Please design the finger grip for a mixer's crossfader. One finger or two push it quickly from side to side, so it needs a good hold in both directions and a centre mark that can be seen from above.

The panel's top face is z = 0, and travel is along x.

- Lever: flat steel, 4 mm along x and 1.2 mm thick, its tip at z 7.5. It moves 22.5 mm each way from the middle.
- Panel: a slot 53 x 2.6 mm; the surface around it is flush.
- Nearest knobs: 23 mm behind the lever. Keep 8 mm of finger room.

The cap must push on and pull off, and the lever bears 30 N either way. Lever sizes scatter by a few hundredths. Dry indoor use; 4,000 a year.

Fingers push along x, so both flanks are hollowed to a 7.5 mm radius and rise to a ridge about 6 mm wide. A groove along the ridge marks the centre. The cap is 19.5 x 15 mm and 9 mm high, and rides 0.7 mm above the panel.

It is moulded in ABS. The inside is cored to a 1.4 mm wall round a central boss, which avoids a thick lump that would sink.

The boss holds a socket 6.8 mm deep, with 0.1 mm of play a side at its floor. Four ribs grip the lever's broad faces over the last 2.3 mm, biting up to 0.05 mm. Two more just touch its edges and take the push along the slot.

The light bite respects the lever's 30 N, but it is sensitive: a lever 0.1 mm too thin would lose the grip altogether. The fit needs a trial with the first mouldings and the actual fader.

The model, in CadQuery:

```python
"""Fader cap; here z = 0 is its underside, which rides 0.7 mm above the panel's top face."""

import math

import cadquery as cq

COVER_T = 1.5
PILLAR_H = 25
BOARD_T = 1.6
POST_H = 10
HEIGHT = PILLAR_H + BOARD_T + POST_H + COVER_T
CORE_DRAFT = 0.7
SOCKET_PLAY, RIB_R, RIB_BITE = 0.1, 0.35, 0.15  # push-on sockets grip by crush ribs
DRAFT = 1
FADER_H = 6.5
LEVER_W, LEVER_T, LEVER_H = 4, 1.2, 12.5
CAP_L, CAP_W, CAP_H, CAP_GAP = 19.5, 15, 9, 0.7
CAP_RIDGE, CAP_TOE, CAP_SCOOP, CAP_LEAN = 6, 2, 7.5, 3
CAP_WALL, CAP_BOSS = 1.4, 1.2
CAP_BITE = 0.05  # the ribs on the lever's broad faces bite only lightly, as it bears only 30 N of push or pull
MAIN_TOP = PILLAR_H + BOARD_T


def drafted(length, width, corner, height, angle=DRAFT):
    """A block with round corners that narrows upward."""
    return cq.Workplane("XY").rect(length, width).extrude(height, taper=angle).edges("not #Z").fillet(corner)


def crush_rib(depth):
    """A rib that touches at a socket's mouth and bites toward its floor; the face that it grips lies at x = 0, the wall toward +x."""
    cone = cq.Solid.makeCone(RIB_R - RIB_BITE, RIB_R, depth)
    return cq.Workplane(obj=cone).translate((RIB_R - RIB_BITE, 0, 0))


def cap_form(inset):
    """The fader cap's outside, or the room inside its wall: a block with two hollow flanks."""
    run, rise = (CAP_L - CAP_RIDGE) / 2, CAP_H - CAP_TOE
    chord = math.hypot(run, rise)
    reach = math.sqrt(CAP_SCOOP**2 - (chord / 2) ** 2) / chord
    scoop_x = (CAP_L + CAP_RIDGE) / 4 + rise * reach
    scoop_z = (CAP_TOE + CAP_H) / 2 + run * reach
    scoops = (
        cq.Workplane("XZ")
        .pushPoints([(scoop_x, scoop_z), (-scoop_x, scoop_z)])
        .circle(CAP_SCOOP + inset)
        .extrude(CAP_W, both=True)
    )
    return drafted(CAP_L - 2 * inset, CAP_W - 2 * inset, 0.8, CAP_H - inset, CAP_LEAN).cut(scoops)


outside, inside, depth = cap_form(0), cap_form(CAP_WALL), MAIN_TOP + FADER_H + LEVER_H - HEIGHT - CAP_GAP
boss = drafted(LEVER_W + 2 * CAP_BOSS + 0.3, LEVER_T + 2 * CAP_BOSS + 0.3, 0.8, CAP_H).mirror("XY", (0, 0, CAP_H / 2))

cap = outside.edges().filter(lambda e: e.BoundingBox().zmin > CAP_TOE / 2).fillet(0.4)

# index groove
groove = cq.Workplane("XZ").center(0, CAP_H + 0.4).circle(0.7).extrude(CAP_W, both=True)
cap = cap.cut(groove)

cap = cap.cut(inside.cut(boss))  # cored round the lever's boss

# the lever's socket keeps its play at the floor and opens toward the mouth
flare = depth * math.tan(math.radians(CORE_DRAFT))
socket = (
    cq.Workplane("XY")
    .rect(LEVER_W + 2 * (SOCKET_PLAY + flare), LEVER_T + 2 * (SOCKET_PLAY + flare))
    .extrude(depth, taper=CORE_DRAFT)
)
cap = cap.cut(socket)

rib = crush_rib(depth)
for angle in (90, 270):
    for side in (-1, 1):
        # set back, so that they grip the lever's faces only near the floor
        face_rib = rib.translate((LEVER_T / 2 + RIB_BITE - CAP_BITE, side * LEVER_W / 4, 0))
        cap = cap.union(face_rib.rotate((0, 0, 0), (0, 0, 1), angle))
for angle in (0, 180):
    # these only touch its edges, and take the push along the slot
    edge_rib = rib.translate((LEVER_W / 2 + RIB_BITE, 0, 0))
    cap = cap.union(edge_rib.rotate((0, 0, 0), (0, 0, 1), angle))

result = cap
```
